A curved squeegee bar follows behind a scrubbing robot and sucks up the dirty water. This is the wiping strip on its front side: water must get past it into the bar, while air should not rush in along its whole length.

Measure down from the bar's inner roof, where the strip seats. The bar's front wall ends at 37 mm. The floor is at 47 mm when the bar rides on its castors, and the strip should press on it lightly. The wall's inner face is an arc of 685 mm radius and gives room for a chord of 600 mm, but near its ends two screw bosses hang 7.5 mm down from the roof and leave 576 mm between them. The bar's rear strip closes in toward the ends: 285 mm from the middle it is 8 mm behind this one. A core 560 mm long, drawn up by hand knobs, closes to 2.4 mm from that wall and must grip the strip. The scrubbed track to cover is 394 mm wide.

It drags over tiles and concrete for hours in detergent. Cleaners change it by hand. 3,000 a year go into new robots.

Rubber this thin bends easily to a 685 mm radius, so the strip can be cut flat from sheet with a steel-rule die. That is cheap for something that wears out. I choose natural rubber for its resistance to abrasion.

It is 3 mm thick. The core closes to 2.4 mm, so it squeezes the strip by a fifth and holds it without screws or holes. It is 49 mm high. With its top edge on the roof it reaches 2 mm below the working floor line, and that much bend keeps the edge pressed down.

The chord is 570 mm, which clears each boss by 3 mm. That covers the track with nearly 90 mm to spare on each side, and the core grips all but the last 5 mm at each end.

Eight notches in the lower edge, 4 mm wide and 4 mm high, let the water in. They are about 72 mm apart. Between them the edge stays on the floor, so the air is drawn in fast at the notches and takes the water with it.

As the bar is drawn, though, more air comes in past the strip's two ends than through the notches. Each end leaves a way in 8 mm wide, to the rear strip, and 10 mm high under the wall: 160 mm² for both, against 128 mm² in the notches. A longer strip would not close it, for the two strips don't meet even at the bar's end wall. So, before this is made, I ask the bar's designer for a block of soft closed-cell foam in each end, 20 mm long, 12 mm wide and 40 mm high, glued to the front and end walls just under the screw boss. The front wall slants by 25° there, so the block's outer end is cut at 65° to its front face, which keeps the full 20 mm. Along that wall the 15 mm beyond this strip becomes about 17 mm. The block is 3 mm longer than that and 1 mm wider than the 11 mm from the wall to the rear strip, so it presses on both, and it reaches down to the floor. It is glued to neither strip, so both still come out by hand.

The model, in FreeCAD:

```python
"""Front blade, bent as it sits in the bar. z = 0 is its lower edge and z = 49 the bar's inner roof; the z axis runs through the centre of its arc."""

import math
import FreeCAD as App
import Part
from FreeCAD import Vector

WALL = 3
BAR_FRONT = (169, 682)
BAR_HALF = 301
BAR_TOP = 52
BLADE_T = 3
BLADE_TOP = BAR_TOP - WALL
BLADE_NOTCHES = range(-21, 22, 6)


def block(x0, x1, y0, y1, z0, z1):
    return Part.makeBox(abs(x1 - x0), abs(y1 - y0), abs(z1 - z0), Vector(min(x0, x1), min(y0, y1), min(z0, z1)))


def blade_sweep(wall):
    """Inside radius and half angle of a blade."""
    r = wall[1] + WALL if wall is BAR_FRONT else wall[1] - WALL - BLADE_T
    return r, math.degrees(math.asin((BAR_HALF - (16 if wall is BAR_FRONT else 2.5)) / r))


wall = BAR_FRONT
origin, z_axis = Vector(0, 0, 0), Vector(0, 0, 1)

r, half = blade_sweep(wall)
profile = Part.Face(Part.makePolygon([
    Vector(r, 0, 0),
    Vector(r, 0, BLADE_TOP),
    Vector(r + BLADE_T, 0, BLADE_TOP),
    Vector(r + BLADE_T, 0, 0),
    Vector(r, 0, 0),
]))
strip = profile.rotated(origin, z_axis, -half).revolve(origin, z_axis, 2 * half)
if wall is BAR_FRONT:  # notches let the water in
    strip = strip.cut([block(r - 5, r + 8, -2, 2, 0, 4).rotated(origin, z_axis, a) for a in BLADE_NOTCHES])

result = strip
Part.show(result)
```
